A lift's carriage must tell two inductive sensors where it is. Design the piece on the carriage that they see. Origin: the middle of the carriage plate's rear face; x to the side, y backwards, z up.

- Both sensors are M8, look forward and stand in line at x 161 with their faces at y 61.5. They see any metal, and need it 1.5 mm away.
- The upper one must switch when the carriage sinks past its parked height, and stay on for the whole 90 mm down to the buffer, and for 30 mm more: the buffer stops the lift, but the carriage can still sink that far on its air float. The lower one, 85 mm beneath, must switch 5 mm before the buffer.
- At the parked height the upper sensor is at z 18.
- The plate offers holes for M6 screws from its front, at x 97 and 147, z 30, 63 and 96, and a 10 mm dowel at (132, 79) that projects 11 mm.
- A fixed lip passes at x 170, and a rail at y 49 between x 108 and 136.
- Clean, dry and indoors. 60 a year.

The sensors stand 61.5 mm behind the plate, and the screws lie up to 64 mm to the side of them. A steel angle bridges both without welding or folding: stock of 100 x 75 x 12 mm, sawn down to 80 x 60 mm, drilled and zinc plated. The sensors see any metal, so mild steel will do.

The 60 mm leg ends 1.5 mm before the sensors' faces. It is 12 mm thick and centred on x 161, so it covers the 8 mm faces with 2 mm to spare on each side. Its outer face at x 167 clears the lip by 3 mm.

The length follows from the upper sensor. The lower edge is at z 18, where switching begins, and the sensor must stay covered for 90 + 30 = 120 mm. Its middle then stands at z 138 and its face reaches z 142, so the piece is 130 mm long, with its top edge at z 148 and 6 mm to spare. A length of 90 mm would hold all six screws, but end at z 108: at the buffer half the sensor's face would be bare, and with the float down it would stand 30 mm above that edge and switch off. The lower edge reaches the lower sensor after 85 mm, 5 mm before the buffer.

The 80 mm leg lies on the plate, well in front of the rail. It has six M6 threads and a hole for the dowel.

CAD program (FreeCAD, mm):

```python
"""Switch cam. A steel angle whose short leg comes before both sensors."""

import FreeCAD as App
import Part
from FreeCAD import Vector

SENSOR_X = 161
CAM_FACE = 60
CAM_SCREWS = [(x, z) for x in (97, 147) for z in (30, 63, 96)]
CAM_DOWEL, CAM_Z0, CAM_Z1, CAM_W, CAM_T = (132, 79), 18, 148, 80, 12  # the upper sensor's face reaches z 142 with the float down
CAM_HEEL = SENSOR_X + CAM_T / 2
LOCATING_DOWEL = 10
Y = Vector(0, 1, 0)


def block(x0, x1, y0, y1, z0, z1):
    return Part.makeBox(x1 - x0, y1 - y0, z1 - z0, Vector(x0, y0, z0))


def bore(places, d, depth):
    """A hole of a diameter and depth at each place."""
    return [Part.makeCylinder(d / 2, depth, place, -Y) for place in places]


cam = block(CAM_HEEL - CAM_W, CAM_HEEL, 0, CAM_T, CAM_Z0, CAM_Z1)
cam = cam.fuse(block(CAM_HEEL - CAM_T, CAM_HEEL, 0, CAM_FACE, CAM_Z0, CAM_Z1)).removeSplitter()
holes = bore([Vector(x, CAM_T, z) for x, z in CAM_SCREWS], 6, CAM_T)  # M6, tapped through
holes += bore([Vector(CAM_DOWEL[0], CAM_T, CAM_DOWEL[1])], LOCATING_DOWEL, CAM_T)
cam = cam.cut(holes)

result = cam
Part.show(result)
```
